- Takes a servo motor's first reduction, 6:1.
- Datum: the wheel's axis and lower running face, z up.
- Motor pinion: 8 teeth, module 0.3, 20°, shift +0.55, 8.4 mm away, z -0.4 to 1.4; 17 mN m at stall, 15,800 rpm free.
- Passes up to 0.1 N m to a 12-tooth pinion on the same axis, module 0.3, shift +0.8. Its teeth are turned down to 4.01 mm for 1.05 mm, from z 0.1 up to a shoulder.
- Runs on a bronze face 5 mm across.
- A shaft 7 mm across stands 11 mm away, and another gear turns above z 1.5.
- Grease; frequent reversals; 50,000 a year.

Six to one on 8 teeth asks for 48. A shift of -0.55 balances the pinion's and keeps the 8.4 mm centres. The tip circle is then 14.67 mm, which clears the 7 mm shaft by 0.16 mm.

The tooth load is only 17 mN m / 1.2 mm = 14 N, so a 1 mm face is enough and keeps the wheel below the gear above. It is turned, broached and hobbed from 420 stainless, then hardened to 54 HRC for wear at this speed.

The hole is broached to the pinion's tooth form, 4.0 mm across for the 4.01 mm stub. The press centres the wheel, while twelve teeth carry the 0.1 N m, so it can't slip in reversals. A hub 7 mm across and 0.15 mm high is the running face and keeps the toothed rim off the floor. The hole is countersunk at the shoulder's side.

The part in build123d (millimetres):

```python
"""First wheel."""

from math import acos, cos, pi, radians, sin, tan
from typing import NamedTuple
from build123d import *

class Gear(NamedTuple):
    module: float
    teeth: int
    shift: float
    topping: float = 0  # taken off the tip diameter
    backlash: float = 0.015

    @property
    def tip_d(self):
        return round(self.module * (self.teeth + 2 + 2 * self.shift) - self.topping, 2)

    @property
    def core_d(self):
        """The stock drill that just clears the roots."""
        return round(self.module * (self.teeth - 2.5 + 2 * self.shift) + 0.15, 1)


wheel_1 = Gear(0.3, 48, -0.55)
pinion_1 = Gear(0.3, 12, 0.8, 0.1)
pressure_angle = 20
bore_chamfer = 0.1
wheel_1_face = 1
wheel_1_bore = 4
hub_d = 7
hub_h = 0.15


def half_section(points):
    """The section of a turned piece, from (diameter, z) points."""
    with BuildSketch(Plane.XZ) as section:
        Polygon(*[(d / 2, z) for d, z in points], align=None)
    return section.sketch


def tooth_gaps(gear, z=0):
    """The gaps of an involute gear that has a tooth on +x."""
    alpha, pitch_r = radians(pressure_angle), gear.module * gear.teeth / 2
    base_r, root_r = pitch_r * cos(alpha), pitch_r - gear.module * (1.25 - gear.shift)
    foot_r, outer_r = root_r + 0.1 * gear.module, gear.tip_d / 2 + 0.02 * gear.module
    gap = gear.module * (pi / 2 - 2 * gear.shift * tan(alpha)) + gear.backlash

    def flank(r, side):
        roll = acos(min(base_r / r, 1))
        angle = gap / (2 * pitch_r) + tan(roll) - roll - tan(alpha) + alpha
        return r * cos(angle), side * r * sin(angle)

    start_r = max(base_r, foot_r)
    with BuildSketch() as one:
        with BuildLine():
            for side in (1, -1):
                Spline(*[flank(start_r + (outer_r - start_r) * (k / 5) ** 1.5, side) for k in range(6)])
                if start_r > foot_r:
                    Line(flank(foot_r, side), flank(start_r, side))
            ThreePointArc(flank(foot_r, 1), (root_r, 0), flank(foot_r, -1))
            Polyline(flank(outer_r, 1), (outer_r + gear.module, 0), flank(outer_r, -1))
        make_face()
    with BuildSketch(Plane.XY.offset(z)) as gaps:
        with PolarLocations(0, gear.teeth, 180 / gear.teeth):
            add(one.sketch)
    return gaps.sketch


def toothed_hole(pinion, d):
    """The broached hole of a wheel, which meshes all round with its pinion's stub."""
    with BuildSketch() as hole:
        Circle(d / 2)
        add(tooth_gaps(pinion._replace(backlash=0)), mode=Mode.SUBTRACT)
        Circle(pinion.core_d / 2)
    return hole.sketch


def core_points(pinion, bore, z0, z1):
    """The hole that is drilled for the broach, countersunk past its teeth, from the top down."""
    mouth = bore + 2 * bore_chamfer
    return [(mouth, z1), (pinion.core_d, z1 - (mouth - pinion.core_d) / 2), (pinion.core_d, z0)]


gear = wheel_1
face = wheel_1_face
pinion = pinion_1
bore = wheel_1_bore

top = hub_h + face
with BuildPart() as wheel:
    revolve(half_section([(hub_d, 0), (hub_d, hub_h), (gear.tip_d, hub_h), (gear.tip_d, top), *core_points(pinion, bore, 0, top)]), Axis.Z)
    extrude(toothed_hole(pinion, bore), top, mode=Mode.SUBTRACT)
    extrude(tooth_gaps(gear), top, mode=Mode.SUBTRACT)

result = wheel.part
```
